Design the roof of a grapple's rotating frame, which hangs from a slewing ring by twelve M16 screws on a 392 mm circle, the first at 15 degrees from x. A flange 494 mm across and 18 mm thick, with a 336 mm bore, is welded on top of the roof and lies between it and the ring; the screws pass through both. Two 20 mm lugs are welded underneath, from 75 to 95 mm either side of the centre line and from x = -205 to 205 mm; together they take a nearly level ram force of 393 kN, 125 mm below the plate. Front and rear walls are welded below it at y = ±210 to ±230 mm. An oil swivel 146 mm across rises through the middle, with hose elbows to front and rear, and its torque arm needs two M10 threads at (192, ±18). Screws with 24 mm heads on a 306 mm circle in the fixed ring above must be reached from below; the frame may be slewed for this. Forty a year, outdoors.

The ram's force acts 125 mm below the plate: 393 kN × 0.125 m = 49 kNm, which the lugs' seams must pass into it. That asks for a thick plate and long seats. It is 40 mm S355, plasma cut to 430 × 540 mm.

The opening is a cross of two slots, 120 mm wide and 336 mm long. It leaves each lug a seat of 145 mm on both sides of the middle. A round hole of the same reach would leave about 55 mm.

The cross also does the other jobs. Its inner corners have a 20 mm radius and clear the swivel by 20 mm. Its front and rear arms pass the elbows. Each end reaches 168 mm from the centre, so a screw head at 153 mm comes free when the frame is slewed to it.

The twelve holes are 17.5 mm, and are drilled together with the flange above. The torque arm's M10 threads are blind, 18 mm deep.

CAD program (CadQuery, mm):

```python
"""Top plate."""

import math
import cadquery as cq


def polar(radius, angle, centre=(0, 0)):
    return (centre[0] + radius * math.cos(math.radians(angle)), centre[1] + radius * math.sin(math.radians(angle)))


TOP_X, TOP_Y, TOP_T, TOP_WINDOW = 215, 270, 40, 336
WINDOW_W, WINDOW_CORNER_R = 120, 20  # the top plate's window is a cross, whose corners are the seats of the ram's lugs
OUTER_BOLTS = [polar(196, 15 + 30 * k) for k in range(12)]
ARM_BOLTS = [(192, -18), (192, 18)]
ARM_THREAD_L = 18


def tapping(at, d, pitch, depth):
    """A blind thread, drilled three pitches deeper."""
    core = depth + 3 * pitch
    core_r = (d - pitch) / 2
    tip = core + core_r / math.tan(math.radians(59))
    return (
        cq.Workplane("XZ")
        .polyline([(0, 0), (d / 2, 0), (d / 2, depth), (core_r, depth), (core_r, core), (0, tip)])
        .close()
        .revolve(360, (0, 0, 0), (0, 1, 0))
        .translate(at)
    )


window = (
    cq.Workplane("XY")
    .slot2D(TOP_WINDOW, WINDOW_W)
    .extrude(TOP_T)
    .union(cq.Workplane("XY").slot2D(TOP_WINDOW, WINDOW_W, 90).extrude(TOP_T))
    .edges("|Z")
    .edges(cq.selectors.BoxSelector((-WINDOW_W / 2 - 1, -WINDOW_W / 2 - 1, -1), (WINDOW_W / 2 + 1, WINDOW_W / 2 + 1, TOP_T + 1)))
    .fillet(WINDOW_CORNER_R)
)

plate = (
    cq.Workplane("XY")
    .rect(2 * TOP_X, 2 * TOP_Y)
    .extrude(TOP_T)
    .edges("|Z")
    .fillet(10)
    .cut(window)
    .cut(cq.Workplane("XY").pushPoints(OUTER_BOLTS).circle(17.5 / 2).extrude(TOP_T))
)
for x, y in ARM_BOLTS:
    plate = plate.cut(tapping((x, y, 0), 10, 1.5, ARM_THREAD_L))

result = plate
```
